A small hub carries the code disc and the sensor magnet on the end of a servo motor's shaft, at 3000 rpm. Distances are mm from the shaft's end face, rearward positive.

- Shaft: round stub 7.99 across, from -10.5 to 0. The hub must turn to any angle on it, slide 0.5 each way for setting, and then lock.
- Glass disc: 22 outside, 10.4 bore, 1 thick, its rear face at 4.5. Its track, at radius 7.95, is centred within 0.003 before the glue sets.
- Magnet: 6 across and 2.5 long, its end also at 4.5. A chip behind it reads the field, so nothing around it may be magnetic.
- A fixed opening 16 across surrounds the shaft up to -5.5.

We build 20,000 a year. It runs dry, at up to 100 °C.

The magnet rules out steel, so the hub is 6061-T6, turned from bar in two chuckings.

It is 10.5 long and starts at -6, inside the fixed opening, where its 14 mm body leaves 1 all round. The 8 mm bore is 6.5 deep: 6 for the stub and 0.5 for sliding forward. An M3 set screw, 3 from the front edge, locks it at any angle and place, and has 3 mm of wall for its thread.

The disc rests on a flange 20 across and 1.2 thick, which backs the glass beyond the track. A 10 mm nose stands in its 10.4 bore. The 0.2 all round is there on purpose: the disc is centred by its track, not by the metal. Meanwhile the hub is locked by its screw on a master stub, as it will be on the shaft: the screw takes up the bore's play of 0.01, which shifts the hub by 0.005.

The magnet sits in a pocket 2.5 deep, flush with the nose. A 4 mm hole behind it lets air out as it is glued.

The model, in build123d:

```python
"""Encoder hub. z points to the rear from its front edge, which lies 6 before the shaft's end face.
END_AT and HUB_AT are measured from the motor's mounting face."""

from build123d import *

END_AT = 111.5
GLUE = 0.02
HUB_AT, HUB_D, HUB_BORE, HUB_L, HUB_VENT_D = 105.5, 14, 8, 10.5, 4
HUB_SLIDE = 0.5  # each way along the round stub, to set the disc 0.85 from the reader; the hub also turns on it to any angle
HUB_BORE_L = END_AT - HUB_AT + HUB_SLIDE
HUB_FLANGE_D, HUB_FLANGE_T, HUB_NOSE_D, HUB_CHAMFER, SET_SCREW_Z = 20, 1.2, 10, 0.3, 3
DISC_T = 1
SENSOR_MAGNET = (6, 2.5)


def outline(points, plane=Plane.XY):
    with BuildSketch(plane) as sketch:
        with BuildLine():
            Polyline(*points, close=True)
        make_face()
    return sketch.sketch


def half_section(points):
    """Half of a round piece, as (radius, z), for a revolve."""
    return outline(points, Plane.XZ)


c, disc, floor = HUB_CHAMFER, HUB_L - DISC_T, HUB_BORE_L
pocket, flange = SENSOR_MAGNET[0] / 2 + GLUE, disc - HUB_FLANGE_T
with BuildPart() as hub:
    revolve(half_section([(HUB_BORE / 2 + c, 0), (HUB_D / 2 - c, 0), (HUB_D / 2, c), (HUB_D / 2, flange), (HUB_FLANGE_D / 2, flange), (HUB_FLANGE_D / 2, disc),
                     (HUB_NOSE_D / 2, disc), (HUB_NOSE_D / 2, HUB_L - c), (HUB_NOSE_D / 2 - c, HUB_L), (pocket + c, HUB_L), (pocket, HUB_L - c), (pocket, HUB_L - SENSOR_MAGNET[1]),
                     (HUB_VENT_D / 2, HUB_L - SENSOR_MAGNET[1]), (HUB_VENT_D / 2, floor), (HUB_BORE / 2, floor), (HUB_BORE / 2, c)]), Axis.Z)
    with BuildSketch(Plane.YZ):
        with Locations((0, SET_SCREW_Z)):
            Circle(3 / 2)  # M3
    extrude(amount=HUB_D, mode=Mode.SUBTRACT)

result = hub.part
```
